We need the rotating shaft for two joints of a laboratory robot arm, the shoulder swing and the elbow. It takes torque from a servo and passes it to the next link, while bearings keep side load off the servo.

Measure from the top of the servo's case, z = 0. The output spline stands 5.5 mm high, with 18 teeth, 8.0 mm over the tips and 7.2 mm at the roots. Two 6803 bearings (17 × 26 × 5 mm) sit at z = 3 to 8 and 14 to 19; their inner rings are 19.5 mm across, with a 6 mm spacer between them. The bearing housing ends at z = 19. The link offers a round pocket, at least 32.1 mm across, from z = 20.4 to its floor at z = 25, and will be drilled to match your part.

Stall torque is 16.2 N·m. A blocked arm adds 14 N·m of bending. Use is indoors and dry. Ten a year.

Both ends have to run true to the bearings, so this is a turned part, in aluminium 6061-T6. The 17.01 mm journal takes the inner rings as a press fit. A 19.5 mm collar stops them on one side and a snap-ring groove on the other.

The spline socket is broached 6 mm deep and breaks out into an 8.2 mm bore, so the broach can run clear. It should only slide on the servo's output, which leaves the bearings to locate the shaft. Cut to the spline's own 8.0 and 7.2 mm it would have no play for that, so the socket measures 8.04 and 7.24 mm. This leaves 0.02 mm at the tips and roots and 0.014 mm square to the flanks, and lets the shaft turn about 0.3° either way before the teeth bear. With the 8.2 mm bore, and the screw holes that reach into the journal from the head, its section modulus is about 385 mm³: 14,000 / 385 = 36 MPa of bending when blocked. The stall torque adds about 16,200 / (2 × 385) = 21 MPa of shear, which makes √(36² + 3 × 21²) = 51 MPa together, against a yield strength of about 275 MPa.

The head is 32 mm across and 5 mm thick. Four M3 threads on a 13 mm circle hold the link on. They would each see 16.2 / (4 × 0.0065) = 623 N if they also carried the torque, so four pressed 3 mm dowels on a 26 mm circle do that, at 312 N each.

The part in build123d (millimetres):

```python
"""Spindle."""

import math
from build123d import *

LEAD_IN = 0.4
BIG_SPLINE = (8, 7.2, 18)
SPLINE_PLAY = 0.04   # on both diameters, so that the socket slides and only the bearings locate the shaft
BORE = 17
BEARING_W = 5
INNER_RING_D = 19.5
NEAR_Z = 3
SPACER_L = 6
BEARING_Z = (NEAR_Z, NEAR_Z + BEARING_W + SPACER_L)
JOURNAL_END = BEARING_Z[1] + BEARING_W
JOURNAL_D = BORE + 0.01
RING_GROOVE_D = 16.4
RING_GROOVE_W = 1.3
SPINDLE_START, SOCKET_END, RUN_OUT_D, COLLAR_T, HEAD_D, HEAD_T = 0.6, 6.6, 8.2, 1, 32, 5
HEAD_Z = JOURNAL_END + COLLAR_T
SPINDLE_END = HEAD_Z + HEAD_T
HORN_TAP = 7
HORN_CIRCLE = 13
DOWEL_CIRCLE = 26
DOWEL_D = 3
DOWEL_PRESS = DOWEL_D - 0.02
HORN_HOLES = [(HORN_CIRCLE / 2 * x, HORN_CIRCLE / 2 * y) for x, y in ((1, 0), (0, -1), (-1, 0), (0, 1))]
DIAGONALS = [(x / math.sqrt(2), y / math.sqrt(2)) for x, y in ((1, 1), (-1, 1), (-1, -1), (1, -1))]
DOWEL_HOLES = [(DOWEL_CIRCLE / 2 * x, DOWEL_CIRCLE / 2 * y) for x, y in DIAGONALS]
CUT = Mode.SUBTRACT


def turned(*profile):
    """A solid of revolution about z through (diameter, z) points."""
    with BuildPart() as part:
        with BuildSketch(Plane.XZ):
            Polygon(*[(d / 2, z) for d, z in profile], align=None)
        revolve(axis=Axis.Z)
    return part.part


def rod(d, z0, z1):
    return Solid.make_cylinder(d / 2, abs(z1 - z0), Plane((0, 0, min(z0, z1))))


def tapped_hole(depth):
    """M3 along -z, with the core hole and the drill's point beyond the thread."""
    return turned((0, 0), (3, 0), (3, -depth), (2.5, -depth), (2.5, -depth - 1.5), (0, -depth - 2.25))


def spline_points(spline):
    tip, root, teeth = spline
    return [(d / 2 * math.cos(a := 2 * math.pi * (k + share) / teeth), d / 2 * math.sin(a)) for k in range(teeth) for d, share in ((tip, -0.1), (tip, 0.1), (root, 0.4), (root, 0.6))]


spline = (BIG_SPLINE[0] + SPLINE_PLAY, BIG_SPLINE[1] + SPLINE_PLAY, BIG_SPLINE[2])   # the socket's
stretch = 0

tip, start, groove = spline[0], SPINDLE_START, NEAR_Z - RING_GROOVE_W
collar, head, end = (z + stretch for z in (JOURNAL_END, HEAD_Z, SPINDLE_END))
with BuildPart() as part:
    add(turned((0, start), (JOURNAL_D - 2 * LEAD_IN, start), (JOURNAL_D, start + LEAD_IN), (JOURNAL_D, groove), (RING_GROOVE_D, groove), (RING_GROOVE_D, NEAR_Z), (JOURNAL_D, NEAR_Z),
               (JOURNAL_D, collar), (INNER_RING_D, collar), (INNER_RING_D, head), (HEAD_D, head), (HEAD_D, end - LEAD_IN), (HEAD_D - 2 * LEAD_IN, end), (0, end)))
    with BuildSketch(Plane.XY.offset(start)):
        Polygon(*spline_points(spline), align=None)
    extrude(amount=SOCKET_END - start, mode=CUT)
    add([turned((0, start), (tip + LEAD_IN, start), (0, start + (tip + LEAD_IN) / 2)), rod(RUN_OUT_D, SOCKET_END, end)], mode=CUT)   # lead-in, and the broach's run-out
    with Locations((0, 0, end)), Locations(*HORN_HOLES):
        add(tapped_hole(HORN_TAP), mode=CUT)
    with Locations(*DOWEL_HOLES):
        add(rod(DOWEL_PRESS, head, end), mode=CUT)

result = part.part
```
